This closes a drone's battery pack for good. Datum: middle of the pack's lower front edge, y toward the tail, z up.

The case is ABS, 23 x 72 mm, with 1.0 mm walls and its rim at z = 12; corner radii are 1.5 mm in front and 2.8 mm behind. The drone covers the pack up to y = 61, with its roof at z = 13.2; the rest is the owner's grip. The cell fills y = 8.5 to 60.5 up to z = 11, and needs 1 mm to swell. Behind it lies the charger board, y = 62.5 to 70.9, top at z = 9.4. It gives off 0.4 W and must be kept from lifting and apart from the cell. Two stops in the case stand between them, from 7.3 mm either side of the middle out to the side walls, and up to z = 10.6; the cell's leads pass inside these. The battery socket in front and the charger's USB socket behind lie in openings 8 mm wide, which cut the rim in the middle.

In the case's floor a latch tongue, 12 mm wide, rises when pressed. It is 1.2 mm thick at y = 62 and must not reach the cell's underside at z = 3. Quantity: 200,000 a year.

With the cell's top at 11 mm and the rim at 12, a flat lid already leaves the 1 mm that the cell needs, and 1.0 mm of thickness keeps it 0.2 mm under the drone's roof. It is moulded in ABS like the case, so the two can be welded ultrasonically. Eight short tabs, 0.05 mm inside the walls, locate it for that. With a flat underside the weld can't be relied on, so a ridge that melts stands on it, 0.24 mm high and 0.5 mm wide, its middle 0.5 mm inside the edge, all round but for 9 mm over each socket. Melted, it spreads to some 0.06 mm over the 1.0 mm wall, which leaves 0.14 mm under the roof.

The other tasks hang from its underside. A bulkhead, 12 mm wide and 1.1 mm thick, comes down between cell and charger to z = 3, or 3.06 once the melted ridge lies under the lid. With the case's two stops it parts them, but for 1.3 mm at each end for the leads, and the rising tongue, which slopes up toward the tail and so is lower under the cell, meets it before it can touch the cell. A small rib ends 0.05 mm above the charger board as drawn, some 0.11 mm once welded, and keeps it down.

The charger's heat leaves by six slots of 4.4 x 1.1 mm, placed behind y = 61, where the drone does not cover them. Between them four ribs, 0.2 mm high, give the fingers a hold.

The part in CadQuery (millimetres):

```python
"""Battery lid. The brief's datum lies at y = 9, z = 5.5 in this program."""

import cadquery as cq

THIN = 1.0
TAIL_Y = 70
PACK_HALF = 11.5
PACK_Y = (9, 81)
PACK_Z = (5.5, 18.5)
CELL_PAD = (18, 31, 2)
CELL_Z = PACK_Z[0] + THIN + CELL_PAD[2]
LATCH_WIDE = 12
RIDGE, RIDGE_GAP = (0.5, 0.24), 9  # wide at its root and high; the gap is over each socket
PACK_RADII = (1.5, 2.8)


def outline(z, inset=0):
    """The pack's rounded outline at height z, moved inward by inset."""
    x, y0, y1 = PACK_HALF - inset, PACK_Y[0] + inset, PACK_Y[1] - inset
    r0, r1 = (radius - inset for radius in PACK_RADII)
    return (
        cq.Workplane("XY", origin=(0, 0, z))
        .moveTo(-x + r0, y0)
        .lineTo(x - r0, y0)
        .tangentArcPoint((x, y0 + r0), relative=False)
        .lineTo(x, y1 - r1)
        .tangentArcPoint((x - r1, y1), relative=False)
        .lineTo(-x + r1, y1)
        .tangentArcPoint((-x, y1 - r1), relative=False)
        .lineTo(-x, y0 + r0)
        .tangentArcPoint((-x + r0, y0), relative=False)
        .close()
    )


def stack(levels):
    """The pack's outline carried through levels (z, inset)."""
    wires = [outline(z, inset).val() for z, inset in levels]
    return cq.Workplane(obj=cq.Solid.makeLoft(wires, True))


def slab(points, wide, long, root, tip):
    """Straight ribs or blocks, centred on points, from root to tip."""
    return cq.Workplane("XY", origin=(0, 0, root)).pushPoints(points).rect(wide, long).extrude(tip - root)


LID_Z = PACK_Z[1] - THIN
CHARGER = (18, 8.4, 0.8)
USB = (7.5, 5, 2.6)
CHARGER_Y, CHARGER_Z = (PACK_Y[1] - THIN - 0.1 - CHARGER[1], PACK_Y[1] - THIN - 0.1), LID_Z - USB[2] - CHARGER[2]
BULKHEAD_Y = CHARGER_Y[0] - 0.15 - THIN / 2

# melts in the weld; it runs over the middle of the case's wall, and its tip is 0.02 wide
outer, inner = (THIN - RIDGE[0]) / 2, (THIN + RIDGE[0]) / 2
ridge = (
    stack([(LID_Z, outer), (LID_Z - RIDGE[1], outer + RIDGE[1])])
    .cut(stack([(LID_Z, inner), (LID_Z - RIDGE[1], inner - RIDGE[1])]))
    .cut(slab([(0, y) for y in PACK_Y], RIDGE_GAP, 3, LID_Z + 1, LID_Z - 1))
)

# the charger's heat leaves here; air comes in round the latch
vents = (
    cq.Workplane("XY", origin=(0, TAIL_Y + 5.2, LID_Z))
    .rarray(13, 2.4, 2, 3)
    .slot2D(4.4, 1.1)
    .extrude(THIN)
)
lid = outline(LID_Z).extrude(THIN).faces(">Z").chamfer(0.3).cut(vents)

inset = THIN + 0.65  # of the locating tabs
side_tabs = [(i * (PACK_HALF - inset), y) for i in (-1, 1) for y in (PACK_Y[0] + 4.5, PACK_Y[1] - 4.5)]
end_tabs = [(i * 7, y) for i in (-1, 1) for y in (PACK_Y[0] + inset, PACK_Y[1] - inset)]
lid = (
    lid.union(slab(side_tabs, 1.2, 3, LID_Z, LID_Z - 1.2))
    .union(slab(end_tabs, 2.4, 1.2, LID_Z, LID_Z - 1.2))
    .union(ridge)
)

# finger grip
lid = lid.union(slab([(0, TAIL_Y + y) for y in (2.5, 4.5, 6.5, 8.5)], 7, 1, PACK_Z[1], PACK_Z[1] + 0.2))

# a bulkhead parts the charger from the cell and stops the latch short of it; a rib keeps the charger down
bulkhead = (
    cq.Workplane("XY", origin=(0, BULKHEAD_Y, LID_Z))
    .rect(LATCH_WIDE, THIN + 0.1)
    .extrude(CELL_Z - LID_Z, taper=0.5)
)
rib = slab([(0, CHARGER_Y[0] + 0.6)], THIN, 2, LID_Z, CHARGER_Z + CHARGER[2] + 0.05)
lid = lid.union(bulkhead).union(rib)

result = lid
```
